Two round guide bars in a microplate washer stand clear of the deck on small supports, one under each end. Each bar's axis lies 8.5 mm above the deck, and its end has a flat 3 mm below that axis, 10 mm long and about 5 mm wide. An M4 screw passes down through bar and support into a nut under the deck; the hole in the deck is 5.4 mm wide. The nearest neighbour is a housing wall about 8 mm from the screw's axis. Each support carries less than 20 N besides the screw's clamping force, and is wetted by saline now and then. The yearly need is 1,600.

Height is what matters: 8.5 - 3 = 5.5 mm, the same on all four, or a bar slopes and what it carries no longer runs level. A post turned from bright bar and faced to length gives that cheaply. Stainless 303 cuts well and suits the occasional splash.

The deck's hole sets the diameter. It is 5.4 mm wide, so a post barely larger than the screw would sink into it. At 8 mm, less a 0.3 mm chamfer, a ring from 5.4 to 7.4 mm still rests on the deck. The 4.2 mm bore keeps the post close to the M4 screw. Both ends are alike, so it can't be fitted upside down.

CAD program (FreeCAD, mm):

```python
"""Rail post."""

import FreeCAD as App
import Part
from FreeCAD import Vector

DECK = 77
RAIL_Z = 85.5
RAIL_FLATS = 6
RAIL_HOLE = 4.2
POST_CHAMFER = 0.3
POST_D, POST_H = 8, RAIL_Z - RAIL_FLATS / 2 - DECK

post = Part.makeCylinder(POST_D / 2, POST_H)
rims = [e for e in post.Edges if isinstance(e.Curve, Part.Circle)]
post = post.makeChamfer(POST_CHAMFER, rims)
post = post.cut(Part.makeCylinder(RAIL_HOLE / 2, POST_H))

result = post
Part.show(result)
```
